We need the small drive wheel for a table walker: two per walker, twenty a year. It turns two 42-tooth gears, module 1, 20° pressure angle, whose axles lie 31.59 mm from its own.

Measure from the walker's middle plane. The gears' teeth run from 14.8 to 21.8 mm. The motor shaft is 5.4 mm across with flats 3.7 mm apart and ends at 18.4 mm, with a 1.8 mm pilot hole 7 mm deep in its end. The motor's face, with its collar, reaches 9.8 mm. Outside the wheel a leg sweeps past, its inner side at 22.6 mm. Between motor and gears the shaft passes a frame slot 10.2 mm wide.

For timing, a 1.75 mm pin is pushed in from outside, through the wheel and into the frame, 7 mm from the wheel's axis; it is pulled out once the gears are screwed on. A tooth must be centred on that line, and the shaft's flats run parallel to it. The gears are slid on from outside while the pin holds the wheel. Torque is 10 mN·m in use and 37 mN·m at stall.

The centre distance calls for 21 teeth: (42 + 21)/2 = 31.5 mm, and the extra 0.09 mm adds a little backlash. Each tooth is thinned by 0.1 mm for the same purpose.

The shaft ends 3.4 mm short of the wheel's outer face, so the teeth alone would grip only 3.6 mm of it. A 9 mm hub, 4.4 mm long, reaches inward through the frame slot and, less a 0.4 mm lead-in, brings the grip to 7.6 mm. It stops 0.6 mm short of the motor's collar. The bore has 0.2 mm of play on the flats.

The 3.4 mm left outside takes a small screw into the shaft's pilot hole. Its head sinks 2 mm, and a 1.4 mm web holds the wheel on.

It is printed in PLA, flat with the hub upward, and solid because the flats carry the stall torque. The web then starts as a ring 1.2 mm wide over the open screw recess, so the recess is printed with support. The outer tooth ends have a 0.3 mm chamfer, so the gears slide into mesh. A 2 mm hole takes the timing pin.

The part in CadQuery (millimetres):

```python
"""Pinion. Outer face on z = 0, hub toward the motor."""

import math
import cadquery as cq

MODULE = 1
PRESSURE_ANGLE = 20
PINION_TEETH = 21
TOOTH_THINNING = 0.1  # on each wheel, for backlash
ROOT_R = 0.3
GEAR_T = 7
TOOTH_LEAD = 0.3  # chamfer on the tooth ends that slide into mesh
HUB_D = 9
HUB_L = 4.4
SHAFT_PLAY = 0.2
END_SCREW_SINK = 2
END_SCREW_HOLE = 2.4
END_SCREW_BORE = 4.8
TIMING_HOLE = 2
PINION_TIMING_R = 7
EDGE = 0.4  # chamfers at the hub's end, outside and in the bore
SHAFT_D, SHAFT_FLATS, SHAFT_END = 5.4, 3.7, 18.4
BODY_W = 28
CHEEK_OUT = BODY_W / 2
GEAR_GAP = 0.8
GEAR_IN = CHEEK_OUT + GEAR_GAP
GEAR_OUT = GEAR_IN + GEAR_T


def spur_outline(teeth):
    """Spur gear with a tooth on +x; each flank is two tangent arcs, through three points of the involute and one on the root circle."""
    pitch_r = MODULE * teeth / 2
    alpha = math.radians(PRESSURE_ANGLE)
    base_r, tip_r, root_r = pitch_r * math.cos(alpha), pitch_r + MODULE, pitch_r - 1.25 * MODULE
    half_at_base = (math.pi * MODULE / 2 - TOOTH_THINNING) / (2 * pitch_r) + math.tan(alpha) - alpha

    def flank(r):
        roll = math.acos(min(base_r / r, 1))
        return math.degrees(half_at_base - math.tan(roll) + roll)

    def polar(r, angle):
        return cq.Vector(r * math.cos(math.radians(angle)), r * math.sin(math.radians(angle)), 0)

    step = 360 / teeth
    arc = cq.Edge.makeThreePointArc
    tooth = []
    for way in (-1, 1):
        root, *upper = [polar(r, way * flank(r)) for r in (root_r, pitch_r, pitch_r + MODULE / 2, tip_r)]
        addendum = arc(*upper)
        tooth += [addendum, cq.Edge.makeTangentArc(upper[0], addendum.tangentAt(0) * -1, root)]
    tooth.append(arc(polar(tip_r, -flank(tip_r)), polar(tip_r, 0), polar(tip_r, flank(tip_r))))
    tooth.append(arc(polar(root_r, flank(root_r)), polar(root_r, step / 2), polar(root_r, step - flank(root_r))))
    outline = cq.Wire.assembleEdges(
        [edge.rotate(cq.Vector(0, 0, 0), cq.Vector(0, 0, 1), k * step) for k in range(teeth) for edge in tooth]
    )
    return outline.fillet2D(ROOT_R, [v for v in outline.Vertices() if v.Center().Length < root_r + 0.01])


pinion = (
    cq.Workplane("XY")
    .add(spur_outline(PINION_TEETH))
    .toPending()
    .extrude(GEAR_T)
    .faces("<Z")
    .edges()
    .chamfer(TOOTH_LEAD)
)
timing_hole = cq.Workplane("XY").center(PINION_TIMING_R, 0).circle(TIMING_HOLE / 2).extrude(GEAR_T)
hub = cq.Workplane("XY").workplane(offset=GEAR_T).circle(HUB_D / 2).extrude(HUB_L)

# TT motor shaft, 5.4 with flats of 3.7
shaft_plane = cq.Workplane("XY", origin=(0, 0, GEAR_OUT - SHAFT_END))
shaft = (
    shaft_plane.circle((SHAFT_D + SHAFT_PLAY) / 2)
    .extrude(GEAR_T + HUB_L)
    .intersect(
        cq.Workplane("XY", origin=(0, 0, GEAR_OUT - SHAFT_END))
        .rect(HUB_D, SHAFT_FLATS + SHAFT_PLAY)
        .extrude(GEAR_T + HUB_L)
    )
)

pinion = pinion.cut(timing_hole).union(hub).cut(shaft)
pinion = pinion.faces(">Z").edges().chamfer(EDGE)
result = (
    pinion.faces("<Z")
    .workplane(origin=(0, 0, 0))
    .cboreHole(END_SCREW_HOLE, END_SCREW_BORE, END_SCREW_SINK)
)
```
